A spring throws a camshaft round once to close a circuit breaker. The cam turns the main lever and hands it to a latch. 2,000 a year, 10,000 turns each.

- Datum: shaft axis, x to the right, z up; the shaft turns clockwise. It is 25 mm across, with two flats 21 mm apart, which lie level at 0°.
- Lever pivot at (-88, -10). Its roller, 24 mm across and 10 mm wide, sits on a 75 mm arm that rests 13.5° below the +x direction.
- Shaft angle 195 to 325°: swing the arm 23.1° further down, gently at the end, where the load peaks. Hold to 329°. By 342°, let it back 0.7° without a drop.
- At 0° the roller must be free to return to rest.
- Roller force up to 3,000 N.
- The cam runs between lever plates 11 mm apart; keep within 52 mm radius, as the charging motor's gearbox begins 53 mm from the shaft's axis.

At 3,000 N on a 10 mm wide roller, contact pressure exceeds 900 MPa even against a flat face. Soft steel would dent, so the cam is 16MnCr5: laser-cut, broached for the flats, case hardened, then ground on its working edge.

It is 10 mm thick, as wide as the roller, with 0.5 mm to the lever plates on each side. The base round has a 19 mm radius. That leaves 6.5 mm of metal round the shaft and about 0.4 mm between cam and resting roller, so the lever is free at 0°.

The rise follows a quarter sine: quick at first, slowing as the load grows. A short ramp softens the start: it meets the roller at about 191°, and by 195° the arm has swung 0.4°. The 4° hold gives the latch time to move in, and a smooth let-down passes the load over. The ground edge is nine arcs: six for the rise, one for the hold and two for the let-down.

The part in CadQuery (millimetres):

```python
"""Cam, drawn at shaft angle 0. Pushes the main lever's roller down, dwells while the latch moves in, and hands the load over without a drop.
The origin is on the shaft's axis, in the cam's rear face. The program's y is the brief's z; its own z runs through the thickness, toward the viewer."""

import math
import cadquery as cq


def polar(radius, angle, about=(0, 0)):
    return (about[0] + radius * math.cos(math.radians(angle)), about[1] + radius * math.sin(math.radians(angle)))


def heading(a, b):
    return math.degrees(math.atan2(b[1] - a[1], b[0] - a[0]))


def swung(point, angle, about=(0, 0)):
    """A point of a lever, with the lever turned by angle and its pivot laid on about."""
    return polar(math.hypot(*point), heading((0, 0), point) + angle, about)


CAM_AT = (-125, 140)
GAP, WIPE = 9, 3
PIVOT_Z = 130
CRANK_SHORT = 30
SWING = 2 * math.degrees(math.asin((GAP + WIPE) / 2 / CRANK_SHORT))
MAIN_AT = (-213, PIVOT_Z)
SHAFT_D = 25
SHAFT_FLATS = 21
RISE_FROM = 195
RISE_TO = 325
DWELL_TO = 329
EASE_TO = 342
CAM_T, CAM_BASE, CAM_ROLLER_D, ROLLER_ARM, ROLLER_ANGLE = 10, 19, 24, 75, -13.5
CATCH_ARM = 55
LATCH_SLOPE = 14
CATCH_OVERRUN = 0.6
LATCHED = SWING - math.degrees(CATCH_OVERRUN / CATCH_ARM / math.cos(math.radians(LATCH_SLOPE + SWING / 2)))


def keyed_hole(d, flats):
    """The hole that takes torque from a shaft with two flats."""
    return cq.Sketch().circle(d / 2).rect(d + 1, flats, mode="i")


def from_cam(point):
    """A point of the breaker, measured from the camshaft's axis."""
    return (point[0] - CAM_AT[0], point[1] - CAM_AT[1], *point[2:])


def lift(angle):
    """How far the cam has turned the main lever; it eases off as the contact springs take load, dwells, and lets the lever back onto the latch."""
    share = lambda start, end: min(max((angle - start) / (end - start), 0), 1)
    return SWING * math.sin(share(RISE_FROM, RISE_TO) * math.pi / 2) - (SWING - LATCHED) * math.sin(share(DWELL_TO, EASE_TO) * math.pi / 2) ** 2


def roller_track(angle):
    """Where the cam roller's middle lies on the cam when the camshaft has turned so far."""
    return swung(from_cam(polar(ROLLER_ARM, ROLLER_ANGLE - lift(angle), MAIN_AT)), angle)


def cam_edge(angle, stock):
    return polar(CAM_ROLLER_D / 2 - stock, heading(roller_track(angle), roller_track(angle + 0.01)) + 90, roller_track(angle))


def cam_arcs(stock):
    """The rise in six arcs, the dwell in one and the let-down in two, each through three points; all are ground."""
    angles = [RISE_FROM] + [start + (end - start) * (k + 1) / count for start, end, count in ((RISE_FROM, RISE_TO, 12), (RISE_TO, DWELL_TO, 2), (DWELL_TO, EASE_TO, 4)) for k in range(count)]
    return [[cam_edge(angle, stock) for angle in angles[k:k + 3]] for k in range(0, len(angles) - 1, 2)]


stock = 0

arcs, rest = cam_arcs(stock), heading((0, 0), roller_track(0))
foot, nose = arcs[0][0], arcs[-1][-1]
heel, toe = polar(CAM_BASE, rest - 52), polar(CAM_BASE, heading((0, 0), cam_edge(RISE_FROM, 0)) - 34)

plan = cq.Workplane("XY").moveTo(*toe).lineTo(*foot)
for _, middle, end in arcs:
    plan = plan.threePointArc(middle, end)
plan = plan.lineTo(*heel).threePointArc(polar(CAM_BASE, rest + 40), toe).close()

cam = plan.extrude(CAM_T)
for corner, radius in ((heel, 6), (foot, 14), (nose, 1)):
    cam = cam.edges("|Z").edges(cq.selectors.NearestToPointSelector((*corner, CAM_T / 2))).fillet(radius)

bore = cq.Workplane("XY").placeSketch(keyed_hole(SHAFT_D, SHAFT_FLATS)).extrude(CAM_T)
result = cam.cut(bore)
```
